Four servo drives, 147 × 77 mm and 0.38 kg each, need a carrier in the nose of a mobile robot. It rests on the top edges of two side walls, 12 mm thick, centred 174 mm either side of the middle, with M4 threads 133 and 226 mm ahead of the robot's centre. The drives lie crosswise, centred 142 mm out and 180 and 272 mm ahead, each on two M4 screws 136 mm apart that must be driven from above. A motor that rises and falls, with its cables, needs the middle free: 62 mm each side, from the rear edge to 290 mm ahead. A small bar for cables hangs underneath by two M4 screws, 78 and 100 mm to the left and 226 mm ahead. The cover leaves 260 mm each side up to 270 mm ahead, then narrows to 238 mm each side at 315 mm, and nothing may pass 315 mm ahead. 300 a year.

Six screws and eight drive fixings on one level suggest a flat plate, so I bend nothing: 3 mm 5052 aluminium, laser-cut. The front pair sits ahead of the last wall screws, but the four drives together weigh only 1.5 kg, so 3 mm is stiff enough.

The middle is cut away to 66 mm each side and 296 mm ahead. That leaves a U whose two arms carry a pair of drives each, joined by a 16 mm strip at the front. The strip keeps both halves in one piece for handling; on the robot the walls hold them. Its inner corners have a 12 mm radius.

Nobody can reach under the drives with a spanner, so their eight holes are 5.4 mm for pressed-in M4 nuts. The wall and cable bar holes are plain 4.5 mm. The sides reach 240 mm out, which leaves a margin outside the drives for their cables, and the front corners are cut off.

The model, in CadQuery:

```python
"""Drive tray."""

import math
import cadquery as cq

SIDES = (1, -1)  # left, right
CLEAR = {3: 3.4, 4: 4.5, 5: 5.5, 6: 6.6, 8: 9}  # clearance holes, ISO 273 medium
WALL_X = 174
TRAY_T, TRAY_X, TRAY_FRONT_Y, TRAY_BACK_Y, TRAY_NOTCH = 3, 240, -312, -126, (66, -296)
TRAY_SCREWS = [(s * WALL_X, y) for s in SIDES for y in (-133, -226)]
CLINCH = {3: (4.2, 6.3, 1.5), 4: (5.4, 7.9, 2)}  # self-clinching nuts: hole, body and its height
DRIVE_HOLES = 136
DRIVES = [(s * 142, y) for y in (-180, -272) for s in SIDES]  # left wheel, right wheel, spin, lift
LOOP_X = (-41, 53)
SADDLE = (40, 9, 11)
CABLE_ARM_Y = -226
CABLE_ARM_HOLES = (45, 67)
CABLE_ARM_X = LOOP_X[1] - SADDLE[0] / 2


def sin(angle):
    return math.sin(math.radians(angle))


def cos(angle):
    return math.cos(math.radians(angle))


def circle_of(diameter, count, start=0, at=(0, 0)):
    return [(at[0] + diameter / 2 * cos(start + 360 * k / count), at[1] + diameter / 2 * sin(start + 360 * k / count)) for k in range(count)]


def pair_of(pitch, angle=0, at=(0, 0)):
    return circle_of(pitch, 2, angle, at)


CABLE_ARM_SCREWS = [(CABLE_ARM_X + along, CABLE_ARM_Y) for along in CABLE_ARM_HOLES]
DRIVE_SCREWS = [p for at in DRIVES for p in pair_of(DRIVE_HOLES, 0, at)]


def rounded(corners, thickness):
    """A polygonal plate through (x, y, corner radius)."""
    plate = cq.Workplane("XY").polyline([c[:2] for c in corners]).close().extrude(thickness)
    for x, y, radius in corners:
        plate = plate.edges(cq.selectors.NearestToPointSelector((x, y, thickness / 2))).fillet(radius)
    return plate


def both_sides(half):
    """The corners of a half outline, and their mirror images."""
    return [*half, *((-c[0], *c[1:]) for c in reversed(half))]


tray = rounded(both_sides([
    (TRAY_X - 22, TRAY_FRONT_Y, 6), (TRAY_X, TRAY_FRONT_Y + 36, 6), (TRAY_X, TRAY_BACK_Y, 4), (TRAY_NOTCH[0], TRAY_BACK_Y, 4), (*TRAY_NOTCH, 12),
]), TRAY_T)
tray = (
    tray.faces(">Z").workplane(origin=(0, 0, TRAY_T))
    .pushPoints(TRAY_SCREWS + CABLE_ARM_SCREWS).hole(CLEAR[4])
    .pushPoints(DRIVE_SCREWS).hole(CLINCH[4][0])
)

result = tray
```
